- Seats and aligns a slide's master rail and its rack on a tube, so that the depth of mesh stays constant.
- Datum: rail centreline on the tube's top at mid-length; x outboard, z up.
- Rail: 28 wide, underside z = 8; 41 M8 at 80 mm pitch, reaching 16 mm below the rail: their threads run on through the tube's 8 mm wall.
- Guide blocks pass outboard of x = −30, above z = 14.
- Rack: 29 square, back at x = −34.2, underside z = 16. M8 at x = −43.2, 160 mm pitch: eight about y = −1,000, thirteen about y = 620, reaching 14.5 mm below the rack.
- Pinion tips reach x = −57.2 in mesh, and x = −55.2 at the end of the adjusting slots, from z = 15 up.
- Peak forces on the rack: 5.7 kN along, 2.2 kN toward the rail.
- End plates at y = ±1,650; tools need 25 mm before them. The tube may bow 1.5 mm.
- 150 a year.

Two separate pads would add their errors to the mesh. I use one S235 flat, 70 × 20 mm, welded on and then milled and ground in steps. The rail and the rack bear against opposite sides of one rib, so both follow the same ground feature.

The rail's shoulder is 4 mm high and stays 2 mm below the blocks. The rack's shoulder is also 4 mm high. There the rib is only 3.2 mm thick, because it must leave 1 mm to the passing blocks. Tooth forces press the rack onto it.

The rack's seat lies 1 mm above the pinion's lower face. A rebate of 2 × 2 mm along the inner edge therefore drops the raw steel 1 mm below the pinion.

Both seats lie at least 4 mm below the raw top, which covers the tube's bow. The pad is 3,240 mm long and leaves 30 mm of run-out at each end.

The model, in FreeCAD:

```python
"""Master pad. The master rail lies on x = 0. It and the rack bear against the two sides of one rib, which keeps the depth of mesh along the stroke."""

import math
import FreeCAD as App
import Part
from FreeCAD import Vector

BEAM_L = 3300
PAD_STOCK, PAD_RUN_OUT = 4, 30  # cutter and wheel run out before each end plate
PAD_L = BEAM_L - 2 * PAD_RUN_OUT
RAIL_PAD_W, RAIL_PAD_T = 30, 12 - PAD_STOCK
MASTER_PAD_W, RACK_SEAT, SHOULDER_H, BLOCK_CLEAR = 70, 20 - PAD_STOCK, 4, 1  # one stepped pad for the master rail and the rack
PINION_RELIEF = 2  # a rebate along that pad's raw inner edge keeps it clear of the pinion's tips
RAIL_W = 28
RAIL_X = 74
RAIL_PITCH = 80
RAIL_HOLES = 41
BLOCK_W = 60
MODULE = 3
TOOTH_PITCH = 10
PINION_TEETH = 20
PINION_R = PINION_TEETH * TOOTH_PITCH / (2 * math.pi)
RACK = 29
RACK_L = 2000
SHORT_RACK_L = 1240
RACK_HOLE_IN, RACK_PITCH = 9, 160  # drilled to order
DRIVE_X = -18
PITCH_X = DRIVE_X + PINION_R  # the rack's pitch line
RACK_X = PITCH_X + RACK - MODULE  # the rack's back
RACK_JOINT_Y = (SHORT_RACK_L - RACK_L) / 2


def row(pitch, count):
    """Evenly spaced places about zero."""
    return [(k - (count - 1) / 2) * pitch for k in range(count)]


RACK_SCREW_YS = [RACK_JOINT_Y + reach / 2 + y for reach in (-SHORT_RACK_L, RACK_L) for y in row(RACK_PITCH, abs(reach) // RACK_PITCH + 1)]

outer, rack, lip, rail = RAIL_PAD_W / 2, RACK_X - RAIL_X, -BLOCK_W / 2 - BLOCK_CLEAR, -RAIL_W / 2
inner = outer - MASTER_PAD_W
profile = [(inner, 0), (outer, 0), (outer, RAIL_PAD_T), (rail, RAIL_PAD_T), (rail, RAIL_PAD_T + SHOULDER_H), (lip, RAIL_PAD_T + SHOULDER_H),
           (lip, RACK_SEAT + PAD_STOCK), (rack, RACK_SEAT + PAD_STOCK), (rack, RACK_SEAT), (inner + PINION_RELIEF, RACK_SEAT),
           (inner + PINION_RELIEF, RACK_SEAT - PINION_RELIEF), (inner, RACK_SEAT - PINION_RELIEF)]
points = [Vector(x, -PAD_L / 2, z) for x, z in profile]
pad = Part.Face(Part.makePolygon(points + points[:1])).extrude(Vector(0, PAD_L, 0))

places = [(0, y) for y in row(RAIL_PITCH, RAIL_HOLES)] + [(rack - RACK_HOLE_IN, y) for y in RACK_SCREW_YS]
holes = [Part.makeCylinder(8 / 2, RACK_SEAT + PAD_STOCK + 2, Vector(x, y, -1)) for x, y in places]
pad = pad.cut(holes)

result = pad
Part.show(result)
```
